The rod end of a grapple's cylinder swings about 70 degrees on a ground pin, 44.93 mm in diameter, each time the jaws shut. It needs a replaceable lining between pin and eye, 150 a year. The eye is 64 mm wide and bored 55 mm. A grease way reaches that bore at mid-width from one side, and at assembly nobody will line the lining up with it.

Thrust is 191 kN, always across the pin. The joint has no seals, works in dust and mud, and is greased irregularly. Pressing the lining in closes its bore by about 0.06 mm.

Grit will get in, so I want a hard surface and not a soft bearing metal that collects it. The bush is turned from 16MnCr5 hollow bar, case-hardened and ground inside and out. The core stays tough enough to be pressed.

It fills the eye's whole 64 mm. Less the grease groove and the lead-ins, 58 mm carry, so 191 kN gives about 73 MPa. The wall is 5 mm. The outside is 55.08 mm for the press fit, and the bore is ground to 45.06 mm, to end at 45 mm once it is in.

Grease arrives at mid-width, so a groove 4 mm wide runs right round the outside there, and the bush can go in at any angle. Two 3 mm holes lead to a matching groove inside. Each groove is 1 mm deep and leaves 3 mm of steel between them. Chamfers of 0.8 mm start it straight in the press.

The model, in build123d:

```python
"""Eye bush."""

from math import radians, sin, tan
from build123d import *

LEAD = 0.8  # lead-in chamfer of bores and shaft ends
PRESS = 0.08
CLOSE_IN = 0.06
LUG_T = 25
PIVOT_D = 50
PIN_D = 45
BASE_PIN_D = 55
BUSH_WALL, GREASE_W, GREASE_DEPTH, GREASE_HOLE = 5, 4, 1, 3
PIVOT_BUSH_L, PIVOT_GREASE = 50, 10
LINK_T = 25
EYE_W = 64


def outline(corners):
    """A face through corners (x, y), or (x, y, radius) where they are rounded."""
    points, turns, edges = [Vector(*c[:2]) for c in corners], [], []
    for k, here in enumerate(points):
        back, on = (points[k - 1] - here).normalized(), (points[(k + 1) % len(points)] - here).normalized()
        r, half = corners[k][2] if len(corners[k]) > 2 else 0, radians(back.get_angle(on)) / 2
        turns.append([here + back * r / tan(half), here + (back + on).normalized() * (r / sin(half) - r), here + on * r / tan(half)] if r else [here])
    for before, turn in zip(turns[-1:] + turns, turns):
        if (turn[0] - before[-1]).length > 1e-6:
            edges.append(Edge.make_line(before[-1], turn[0]))
        if len(turn) > 1:
            edges.append(Edge.make_three_point_arc(*turn))
    face = Face(Wire(edges))
    return face if face.normal_at().Z > 0 else -face


def section(profile):
    """The half section of a round piece from corners (diameter, z)."""
    return Plane.XZ * outline([(c[0] / 2, *c[1:]) for c in profile])


def groove(start, width, root, face):
    """The half section of a groove between two diameters."""
    return section([(root, start), (face, start), (face, start + width), (root, start + width)])


def rod(d, start, end):
    """A plain cylinder between two points: an oil way, a drilled hole or a boss."""
    way = Vector(end) - Vector(start)
    return Solid.make_cylinder(d / 2, way.length, Plane(start, z_dir=way))


def bored(d, length):
    """A bore from z = 0 up, with a lead-in at both mouths."""
    mouth = d + 2 * LEAD
    return Solid.revolve(section([(0, 0), (mouth, 0), (d, LEAD), (d, length - LEAD), (mouth, length), (0, length)]), 360, Axis.Z)


BUSHES = {"pivot": (PIVOT_D, PIVOT_BUSH_L, PIVOT_GREASE), "eye": (PIN_D, EYE_W, EYE_W / 2), "lug": (PIN_D, LUG_T, LUG_T / 2),
          "base": (BASE_PIN_D, EYE_W, EYE_W / 2), "link": (BASE_PIN_D, LINK_T, LINK_T / 2)}  # bore, length, grease groove


def bush(bore, length, grease):
    """Grease passes from the outer groove through two holes to the inner one."""
    outer = bore + 2 * BUSH_WALL + PRESS
    with BuildPart() as part:
        with BuildSketch():
            Circle(outer / 2)
        extrude(amount=length)
        chamfer(part.edges().filter_by(GeomType.CIRCLE), LEAD)
        add(bored(bore + CLOSE_IN, length), mode=Mode.SUBTRACT)
        revolve(groove(grease - GREASE_W / 2, GREASE_W, bore + 2 * (BUSH_WALL - GREASE_DEPTH), outer + 1), Axis.Z, mode=Mode.SUBTRACT)
        revolve(groove(grease - GREASE_W / 2, GREASE_W, bore + 2 * GREASE_DEPTH, bore - 1), Axis.Z, mode=Mode.SUBTRACT)
        add(rod(GREASE_HOLE, (-outer, 0, grease), (outer, 0, grease)), mode=Mode.SUBTRACT)
    return part.part


result = bush(*BUSHES['eye'])
```
